Needed: the rear skin of a humanoid's right forearm, 100 a year. Coordinates start at the elbow axis, with x toward the robot's left (so the arm's outer side is -x), y back and z up the straight arm.

- The elbow's barrel is 79 mm in diameter and reaches from x -29.3 to 40.5. The forearm bends round it from -30 to 137°.
- The forearm's metal frame grips the barrel's outer end and reaches out to x -39 there.
- Further down, the frame offers M2.5 threads at x -31, y 6.5, z -86 and -116, facing outward.
- A front half joins at y 0.
- The wrist's skin begins at z -136.5 and twists against this one.
- It must come off backward once its screws are out, and its inside can be seen past the elbow.

The forearm has to look solid and yet fold round the elbow, so the cover ends in two cheeks with a gap between them. I cut the gap with a cylinder of 41 mm radius, 1.5 mm larger than the barrel. The inner cheek clears the barrel's end by at least 0.8 mm, and the outer one covers the metal frame.

That round cut alone would leave a thin, sharp sliver of the rear wall. A square cut down to z -18 removes it and leaves a clean edge. The cheeks' tops are rounded at 37 mm about the elbow axis, so their outline stays put as the arm bends.

The shell is 2 mm thick and tapers toward the wrist, where it stops 0.5 mm before the next skin. Two screws in wells hold it from the outer side. The upper well is 5 mm deep, but the lower one only 2 mm, so the 2.5 mm high screw head there stands about 0.5 mm proud of the skin; nothing moves past it. It is printed in PA12, painted outside and black inside, where one can look in.

The model, in CadQuery:

```python
"""Right forearm back cover."""

import math
import cadquery as cq

ARM_WALL = 2
SEAM = 0.5
FOREARM_ROWS = ((-136, -30, 35, -30, 30, 2.5), (-108, -32, 35, -30, 30, 2.6), (-78, -38, 39, -33, 33, 3), (-45, -45, 43, -38, 38, 4.2), (0, -46, 44, -41, 41, 5), (42, -46, 44, -41, 41, 5))
ARM_BARREL = 39.5
ELBOW_END = -40.5
CLEAR = 2.9
SINK = 5
FAR = 400
POSTS = [(6.5, z) for z in (-86, -116)]
POST_X = 31
FLOOR = 1.5  # under the screw heads


def polar(radius, degrees, centre=(0, 0)):
    return centre[0] + radius * math.cos(math.radians(degrees)), centre[1] + radius * math.sin(math.radians(degrees))


def oval(z, x0, x1, y0, y1, n):
    """A limb's section at height z. n: 2 an ellipse, 3 full, 6 nearly square."""
    points = []
    for k in range(16):
        c, s = polar(1, 67.5 + k * 22.5)
        r = (abs(c) ** n + abs(s) ** n) ** (-1 / n)
        points.append(cq.Vector((x0 + x1 + (x1 - x0) * r * c) / 2, (y0 + y1 + (y1 - y0) * r * s) / 2, z))
    return cq.Wire.assembleEdges([cq.Edge.makeSpline(points, periodic=True, parameters=list(range(17)))])


def even(rows, count):
    """Rows at even steps, on curves that pass through the given ones and never overshoot them."""
    steps = [math.hypot(b[0] - a[0], max(abs(v - u) for u, v in zip(a[1:5], b[1:5]))) for a, b in zip(rows, rows[1:])]
    rates = [[(v - u) / h for u, v in zip(a, b)] for a, b, h in zip(rows, rows[1:], steps)]
    slopes = [rates[0], *([2 * p * q / (p + q) if p * q > 0 else 0 for p, q in zip(a, b)] for a, b in zip(rates, rates[1:])), rates[-1]]
    out = []
    for i in range(count):
        s, k = i * sum(steps) / (count - 1), 0
        while k < len(steps) - 1 and s > steps[k]:
            s, k = s - steps[k], k + 1
        t, h = s / steps[k], steps[k]
        out.append([(1 + 2 * t) * (1 - t) ** 2 * a + t * (1 - t) ** 2 * h * p + t * t * (3 - 2 * t) * b + t * t * (t - 1) * h * q for a, b, p, q in zip(rows[k], rows[k + 1], slopes[k], slopes[k + 1])])
    return out


def body(rows, wall=0):
    """A smooth solid through rising rows (z, x0, x1, y0, y1, n). With wall: the room inside it, which runs past each end."""
    rows = even(rows, 2 * len(rows) + 2)
    if wall:
        inner = []
        for k, r in enumerate(rows):
            a, b = rows[max(k - 1, 0)], rows[min(k + 1, len(rows) - 1)]
            inset = [wall * min(math.hypot(1, (b[i] - a[i]) / (b[0] - a[0])), 3) * (1 if i % 2 else -1) for i in range(1, 5)]
            inner.append([r[0], *(v + d for v, d in zip(r[1:5], inset)), r[5]])
        low, high = rows[0][0] - 0.3, rows[-1][0] + 0.3
        rows = [[low + (r[0] - rows[0][0]) * (high - low) / (rows[-1][0] - rows[0][0]), *r[1:]] for r in inner]
    return cq.Workplane(obj=cq.Solid.makeLoft([oval(*r) for r in rows]))


# the shell, with a post and a screw well at each fixing
posts = cq.Workplane("YZ", origin=(POST_X, 0, 0)).pushPoints(POSTS).circle((SINK + 3) / 2).extrude(90)
holes = cq.Workplane("YZ", origin=(POST_X - 1, 0, 0)).pushPoints(POSTS).circle(CLEAR / 2).extrude(10)
heads = cq.Workplane("YZ", origin=(POST_X + FLOOR, 0, 0)).pushPoints(POSTS).circle((SINK + 0.4) / 2).extrude(90)
room = body(FOREARM_ROWS, ARM_WALL).cut(posts)
cover = body(FOREARM_ROWS).cut(room).cut(holes).cut(heads)

# the rounded elbow end, with flanks tangent to a wider circle below
top, low, low_z = ARM_BARREL - 2.5, 70, -200
lean = math.degrees(math.asin((low - top) / -low_z))
barrel = (
    cq.Workplane("YZ")
    .moveTo(*polar(low, 180 - lean, (0, low_z)))
    .lineTo(*polar(top, 180 - lean))
    .threePointArc((0, top), polar(top, lean))
    .lineTo(*polar(low, lean, (0, low_z)))
    .close()
    .extrude(FAR, both=True)
)
cover = cover.intersect(barrel)

# room for the elbow
x0, x1 = ELBOW_END - 0.8, 35
cover = cover.cut(cq.Workplane("YZ", origin=(x0, 0, 0)).circle(ARM_BARREL + 1.5).extrude(x1 - x0))

# square edges toward the elbow
notch = (
    cq.Workplane("XZ", origin=((x0 + x1) / 2, 30, 1))
    .rect(x1 - x0, 38)
    .extrude(-50)
    .edges("|Y")
    .fillet(3)
)
cover = cover.cut(notch)

# what lies behind the seam
behind = cq.Workplane("XY", origin=(0, SEAM / 2, 0)).box(2 * FAR, FAR, 2 * FAR, centered=(True, False, True))
cover = cover.intersect(behind)

result = cover.mirror("YZ")
```
